A scrubbing deck is a flat steel disc, 520 mm across and 4 mm thick, above a spinning brush. It needs an edge that carries a bristle skirt and takes knocks. Datum: the floor, with the deck lowered.

- The disc lies from 72 to 76 mm.
- The skirt's holder is a ring 530.6 mm across inside, from 48 to 74 mm high. Six M5 screws hold it at 66 mm, every 60° starting 30° from the x axis.
- The brush, 508 mm across, reaches up to 45 mm.
- The deck sticks out beside the machine and can strike a rack with 700 N, through the holder.
- Constant wet and detergent; hands touch the edges when the brush is changed.
- 300 a year, in a sheet-metal shop.

Between the 520 mm disc and the 530.6 mm holder there is room for a 5 mm wall, and that is also enough for M5 threads tapped straight into it. So the rim is a strip of S235, laser-cut, rolled to a ring 530 mm outside and closed by a weld in a gap of about 1 mm.

It runs from 45 to 82 mm, which backs the whole holder and stays above the brush. The 6 mm above the disc leaves a corner for the weld.

A 700 N knock at the holder's lower edge acts 24 mm below the disc. Spread over 60 mm of rim, that is 17 N m on 250 mm³, or 67 MPa.

The strip is too long to tumble, so its edges are brushed to a 0.25 mm break before coating.

The part in build123d (millimetres):

```python
"""Deck rim."""

import math
from build123d import *

def polar(r, degrees):
    return r * math.cos(math.radians(degrees)), r * math.sin(math.radians(degrees))


EDGE_BREAK = 0.25  # on the long cut edges that a hand meets
BRUSH_D = 508
HOLDER_SCREW_Z = 66
DECK_R = BRUSH_D / 2 + 6
RIM = 5
RIM_Z = 45
RIM_TOP = 82
SKIRT_SCREWS = range(30, 360, 60)
Z = Vector(0, 0, 1)
CUT = Mode.SUBTRACT
ON_BASE = (Align.CENTER, Align.CENTER, Align.MIN)


def front(y=0):
    """Sketch plane with x across and z up."""
    return Plane.XZ.offset(-y)


def on(plane, spots, shift=(0, 0)):
    """Points of a sketch plane, in space."""
    return [plane.from_local_coords((u + shift[0], v + shift[1])) for u, v in spots]


def outline(plane, corners):
    """A polygon; a third number at a corner is its radius."""
    with BuildSketch(plane) as sketch:
        Polygon(*(c[:2] for c in corners), align=None)
        for u, v, *radius in corners:
            if radius:
                fillet(sketch.vertices().sort_by_distance((u, v, 0))[0], radius[0])
    return sketch.sketch


def arc_strip(r0, r1, z0, z1, degrees, start=0):
    revolve(outline(front().rotated((0, 0, start)), [(r0, z0), (r1, z0), (r1, z1), (r0, z1)]), Axis.Z, degrees)


def boss(d, starts, way, length, mode=Mode.ADD):
    """A cylinder from each of the points along way."""
    with Locations(*(Plane(start, z_dir=way) for start in starts)):
        Cylinder(d / 2, length, align=ON_BASE, mode=mode)


def holes(d, starts, way, depth):
    boss(d, starts, way, depth, CUT)


def sharp_edges(solid):
    """The edges at which two faces meet at an angle."""
    faces = {}
    for face in solid.faces():
        for edge in face.edges():
            faces.setdefault(edge, []).append(face)
    return [e for e, f in faces.items() if len(f) == 2 and f[0].normal_at(e @ 0.5).get_angle(f[1].normal_at(e @ 0.5)) > 3]


def break_edges(part, size):
    """With size 0 the piece stays as the laser leaves it."""
    if size:
        chamfer(sharp_edges(part), size)


def radial(r, degrees, z, outward=1):
    return Plane((*polar(r, degrees), z), Z, (*polar(outward, degrees), 0))


def drill_face(face, d, depth, spots=((0, 0),)):
    holes(d, on(face.offset(1), spots), -face.z_dir, depth + 1)


edge = EDGE_BREAK

with BuildPart() as p:
    arc_strip(DECK_R, DECK_R + RIM, RIM_Z, RIM_TOP, 359.8)
    break_edges(p.part, edge)
    for angle in SKIRT_SCREWS:
        drill_face(radial(DECK_R + RIM, angle, HOLDER_SCREW_Z), 5, RIM + 1)

result = p.part
```
